This is the moving half of a prosthetic knee: it carries the thigh and turns 120 degrees in the frame. All positions are from the knee axis, with the knee straight.

- Axle: 12 mm, between bush flanges 36 mm apart. It must turn with this part.
- Thigh pyramid: a flange of 20 mm radius seats 28.5 mm above. It has four M5 screws at 11.1 ahead, 11.1 either side, and 9 behind, 12.9 either side, and two 6 mm pegs 11.5 either side.
- Damper: an eye 12 mm thick, radius 8.5, on an 8 mm pin 16.3 behind and 14.7 above; it pushes with 6.3 kN.
- Frame: a shelf whose top is 14 below and whose rear face is 10 ahead. It lies between cheeks 38 mm apart, with 6.5 mm radii where its top meets them. It takes the stops at both ends, with a 12 × 10 mm rubber bumper for extension.

Forefoot load brings 215 N m in extension. Yearly need: 300.

Most of the shape lies in one side view, so I mill the outline from 7075 and ream axle and pin holes in the same set-up, which keeps them parallel. At 35.7 mm wide it has 0.3 mm of end play between the flanges.

A 12.4 mm slot at the rear takes the damper's eye and leaves cheeks of 11.65 mm: 6300 / (2 × 11.65 × 8) = 34 MPa on the pin. Between slot and axle bore only 1.3 mm remains, the thinnest place.

In front, a 24 mm wide nose holds the bumper 21 mm ahead of the axis. There 215 N m is 10 kN, too much for open rubber. The pocket therefore leaves 1.5 mm standing out, and after about 3 degrees the metal nose lands on the shelf. By then the bumper is pressed in by 1.1 mm, which displaces 124 mm³ of rubber. A close pocket of 12.1 mm has only 16 mm³ to spare: in it the rubber jams and takes the load itself. So the pocket is 13.5 mm wide, which leaves 255 mm³, and the bumper is glued in the middle of it by its end only. At 120 degrees the flat that runs from the axle's boss to a rounded toe below the lug meets the shelf's rear face.

A cone-point M4 screw from the top, under the pyramid, locks the axle. A 15 mm hole passes through the front.

The model, in build123d:

```python
"""Knee rotor."""

import math
from collections import namedtuple
from build123d import *

Bore = namedtuple("Bore", "kind at way d depth pitch", defaults=[0])
UP = (0, 0, 1)
DOWN = (0, 0, -1)
FORE = (1, 0, 0)
AFT = (-1, 0, 0)
IN = (0, 1, 0)
SIDES = (-1, 1)
LEAD_IN = 0.4
SEAL_LEAD = 30
BUSH_FLANGE = 1
END_PLAY = 0.3
DRILL_POINT, SUNK_HEAD = 140, 2.24  # a countersunk head is so many diameters across, ISO 10642
POINTS = {"drill": DRILL_POINT, "dimple": 118}
PILOT_PITCHES = 2  # a blind thread's pilot hole goes so much deeper
GROUND = 0.03  # a ground pin is so much under the size of its composite bush (f7)
TIGHT = 0.02  # a seat for a bought pin or bearing is so much under size (N7)
COARSE = {2: 0.4, 2.5: 0.45, 3: 0.5, 4: 0.7, 5: 0.8, 6: 1, 8: 1.25, 10: 1.5}


def sin(angle):
    return math.sin(math.radians(angle))


def cos(angle):
    return math.cos(math.radians(angle))


def tan(angle):
    return math.tan(math.radians(angle))


def window(half, low, high, radius):
    return [(-half, low, radius), (half, low, radius), (half, high, radius), (-half, high, radius)]


def tapped(kind, at, way, d, depth):
    return Bore(kind, at, way, d, depth, COARSE[d])


KNEE_MOST = 120
RING_R = 20
KEY_D, KEY_H, KEY_AT = 6, 3, 11.5


def peg_seats(face):
    return [Bore("seat", tuple(face.origin + face.y_dir * side * KEY_AT), tuple(-face.z_dir), KEY_D, KEY_H + 1) for side in SIDES]


BASE_SEAT = 13.5
FLANGE_CIRCLE = 31.5
FLANGE_TAP = 9.3
KNEE_SCREWS, BASE_SCREWS = ([(FLANGE_CIRCLE / 2 * cos(turn), side * FLANGE_CIRCLE / 2 * sin(turn)) for turn in turns for side in SIDES] for turns in ((45, 125), (48, 145)))


def flange_threads(place, screws):
    """The screws' threads and the pegs' seats in the host of a flanged pyramid that stands at place."""
    face = Plane(place * Pos(0, 0, -BASE_SEAT))
    return [*[tapped("tap", tuple(face.from_local_coords(at)), tuple(-face.z_dir), 5, FLANGE_TAP) for at in screws], *peg_seats(face)]


ROTOR_FOOT = 42
BUMPER_D, BUMPER_L = 12, 10
BUMPER_ROOM = 1.5  # the pocket is so much wider than the bumper, whose rubber must bulge before the nose can land; glue on the bumper's end only
CHEEK_IN = 19
SHELF_REAR = 10
SHELF_TOP = -14
LEVER = 22
LEVER_RISE = 42
LEVER_AT = (-LEVER * cos(LEVER_RISE), LEVER * sin(LEVER_RISE))
KNEE_AXLE_D = 12
PIN_D = 8
PIN_SEAT = PIN_D - GROUND - TIGHT
ROTOR_W, ROTOR_R, ROTOR_PAD, ROTOR_END, ROTOR_BUMPER_X = CHEEK_IN - BUSH_FLANGE - END_PLAY / 2, 34, ROTOR_FOOT - BASE_SEAT, -7, 21
NOSE_W, NOSE_END = 12, SHELF_TOP + 1.5  # the nose holds all but the tip of the bumper, so that the stop is firm
NOSE = [(0, 0, SHELF_REAR), (12, NOSE_END + 3, 3), (29.5, NOSE_END + 2, 2), (31.7, ROTOR_END + 2, 2)]
ROTOR_TOE = (4 * cos(KNEE_MOST) - 22 * sin(KNEE_MOST), -4 * sin(KNEE_MOST) - 22 * cos(KNEE_MOST))  # meets the shelf at full flexion
ROTOR = [(0, 0, SHELF_REAR), (11.2, ROTOR_END - 5.5, -5.5), (31.7, ROTOR_END + 2, 2), (0, 0, ROTOR_R), (RING_R, ROTOR_PAD - 1, 1), (-RING_R, ROTOR_PAD - 1, 1), (*LEVER_AT, 9), (*ROTOR_TOE, SHELF_REAR - 4)]
ROTOR_SLOT_W, ROTOR_SLOT_FLOOR = 6.2, -7.3
ROTOR_HOLES = [
    Bore("ream", (0, -ROTOR_W, 0), IN, KNEE_AXLE_D, 2 * ROTOR_W),
    Bore("ream", (LEVER_AT[0], -ROTOR_W, LEVER_AT[1]), IN, PIN_SEAT, 2 * ROTOR_W),
    Bore("drill", (20, -ROTOR_W, 9.5), IN, 15, 2 * ROTOR_W + 0.5),
    *flange_threads(Pos(0, 0, ROTOR_FOOT), KNEE_SCREWS),
    Bore("drill", (0, 0, ROTOR_PAD), DOWN, 5, ROTOR_PAD - 13),
    tapped("nut", (0, 0, 13), DOWN, 4, 8),
    Bore("flat", (ROTOR_BUMPER_X, 0, NOSE_END), UP, BUMPER_D + BUMPER_ROOM, BUMPER_L - (NOSE_END - SHELF_TOP)),
]


def front_plane(x=0):
    return Plane((x, 0, 0), (0, 1, 0), FORE)


def edges_of(corners):
    """The lines and arcs round a list of corners, in order."""
    corners = [(*c, 0, 0)[:4] for c in corners]
    points, ends = [Vector(u, v) for u, v, *_ in corners], []
    for k, here in enumerate(points):
        radius, back, on = corners[k][2], (points[k - 1] - here).normalized(), (points[(k + 1) % len(points)] - here).normalized()
        half = back.get_angle(on) / 2
        reach = radius / tan(half) if radius else 0
        ends.append((here + back * reach, here + (back + on).normalized() * (radius / sin(half) - radius) if radius else None, here + on * reach))
    edges = []
    for k, (arrive, middle, leave) in enumerate(ends):
        start, bow = ends[k - 1][2], corners[k][3]
        chord = arrive - start
        if bow:
            rise = math.copysign(abs(bow) - math.sqrt(bow**2 - chord.length**2 / 4), bow)
            edges.append(Edge.make_three_point_arc(start, (start + arrive) / 2 + Vector(chord.Y, -chord.X).normalized() * rise, arrive))
        elif chord.length > 1e-6:
            edges.append(Edge.make_line(start, arrive))
        if middle:
            edges.append(Edge.make_three_point_arc(arrive, middle, leave))
    return edges


def sketch(edges, plane):
    with BuildSketch(plane) as shape:
        make_face(edges)
    return shape.sketch


def outline(corners, plane=Plane.XZ):
    return sketch(edges_of(corners), plane)


def belt(circles, plane=Plane.XZ):
    """The outline that runs anticlockwise round a list of circles."""
    pairs = list(zip(circles, circles[1:] + circles[:1]))
    heading = [math.atan2(b[1] - a[1], b[0] - a[0]) - math.asin((b[2] - a[2]) / math.dist(a[:2], b[:2])) for a, b in pairs]
    spot = lambda c, t: (c[0] + c[2] * math.sin(t), c[1] - c[2] * math.cos(t))
    edges = []
    for k, (a, b) in enumerate(pairs):
        if a[2]:
            way = math.copysign(1, a[2])
            sweep = way * (way * (heading[k] - heading[k - 1]) % math.tau)
            edges.append(Edge.make_three_point_arc(*(spot(a, heading[k - 1] + sweep * f) for f in (0, 0.5, 1))))
        edges.append(Edge.make_line(spot(a, heading[k]), spot(b, heading[k])))
    return sketch(edges, plane)


def pilot(hole):
    """Diameter and depth of the hole that is drilled for a thread."""
    return round(hole.d - hole.pitch + 0.001, 1 if hole.d > 3 else 2), hole.depth + PILOT_PITCHES * hole.pitch


def drill(holes):
    for hole in holes:
        r, depth = hole.d / 2, hole.depth
        mouth = [(0, 0), (r + LEAD_IN, 0), (r, LEAD_IN)] if hole.kind in ("ream", "seat", "mouth") else [(0, 0), (r, 0)]
        if hole.kind == "sunk":
            mouth, end = [(0, 0), (SUNK_HEAD * r, 0), (r + 0.25, (SUNK_HEAD - 1) * r - 0.25)], [(r + 0.25, depth), (0, depth)]
        elif hole.kind in ("cone", "bevel"):
            mouth, end = [(0, 0), (r + depth * tan(SEAL_LEAD if hole.kind == "cone" else 45), 0)], [(r, depth), (0, depth)]
        elif hole.kind == "tap":
            core, deep = pilot(hole)
            end = [(r, depth), (core / 2, depth), (core / 2, deep), (0, deep + (core / 2 / tan(DRILL_POINT / 2) if core < 13 else 0))]
        else:
            end = [(r, depth), (0, depth + (r / tan(POINTS[hole.kind] / 2) if hole.kind in POINTS else 0))]
        axis = Plane(origin=hole.at, z_dir=hole.way)
        revolve(outline(mouth + end, Plane(axis.origin, axis.x_dir, -axis.y_dir)), Axis(hole.at, hole.way), mode=Mode.SUBTRACT)


with BuildPart() as rotor:
    extrude(belt(ROTOR), ROTOR_W, both=True)
    extrude(belt(NOSE), NOSE_W, both=True)
    extrude(outline(window(ROTOR_SLOT_W, -30, ROTOR_FOOT, 0), front_plane(ROTOR_SLOT_FLOOR)), 30, dir=AFT, mode=Mode.SUBTRACT)
    drill(ROTOR_HOLES)

result = rotor.part
```
